The anvil sits between the piston of an air hammer and a bundle of loose steel needles, and passes on each blow.

It slides in a 34 mm ground bore that ends at a step down to 26 mm. Take that step as the datum. At rest a spring holds the anvil against it. The piston's flat 18 mm face arrives 1 mm behind the step, and the anvil must meet it there. In front lie 23 needle heads within a 26.2 mm circle, in a holder whose rim has a flat face from 28.5 to 32.75 mm. The anvil has to cover both. Keep its front face within 20 mm of the step.

A blow is about 1.8 J, some 4,000 times a minute, and can throw the anvil 16 mm forward. It is dropped in by hand from the open front, down a long bore, and must not jam. There is oil in the air. We build 4,000 tools a year.

Repeated blows call for a plain, heavy piece with no holes or sharp steps. I turn it from 42CrMo4, harden it through to 54 HRC and grind the outside.

It is 33.94 mm in diameter, which gives 0.06 mm of play, and 18 mm long. Its front face covers the needle heads and the holder's rim. At the back, a shoulder rests on the step, and a low boss, tapering from 24 to 20 mm, stands 1 mm through it to meet the piston.

A disc this short tips and jams easily on its way down a close bore. The rear 6 mm therefore tapers, gently at first and then more, by 2 mm on the diameter in all. That leaves about 10 mm of full diameter to guide it.

CAD program (FreeCAD, mm):

```python
"""Anvil, its front face at z = 0 and its boss up; the bore's step is at z = 17.

ANVIL_STEP, BLOW_X and ANVIL_X are stations along the tool, counted toward the piston.
"""

import math
import FreeCAD as App
import Part
from FreeCAD import Vector

FRONT_BORE = 34
ANVIL_STEP = 49
EDGE = 0.5
BLOW_X = 50
ANVIL_L, ANVIL_PLAY, ANVIL_BOSS_D = 18, 0.06, 22
ANVIL_LEAD_IN = [(0, 6), (0.4, 3), (2, 0)]  # less on the diameter, so far from its shoulder
ANVIL_X = BLOW_X - ANVIL_L


def bevelled(d, end, size, stock):
    """The chamfer at an end of a diameter, size signed toward the middle; stock for grinding lengthens it."""
    return [(d - 2 * abs(size), end), (d + 2 * stock, end + size + math.copysign(stock, size))][::1 if size > 0 else -1]


def anvil_outside(stock=0):
    d, step = FRONT_BORE - ANVIL_PLAY, ANVIL_STEP - ANVIL_X
    lead = [(d - less if less else d + 2 * stock, step - back) for less, back in ANVIL_LEAD_IN]
    return [*bevelled(d, 0, EDGE, stock), *lead, (ANVIL_BOSS_D + 2, step), (ANVIL_BOSS_D - 2, ANVIL_L)]


profile = anvil_outside()

points = [Vector(0, 0, profile[0][1]), *(Vector(d / 2, 0, z) for d, z in profile), Vector(0, 0, profile[-1][1])]
face = Part.Face(Part.makePolygon(points + points[:1]))
result = face.revolve(Vector(0, 0, 0), Vector(0, 0, 1), 360)
Part.show(result)
```
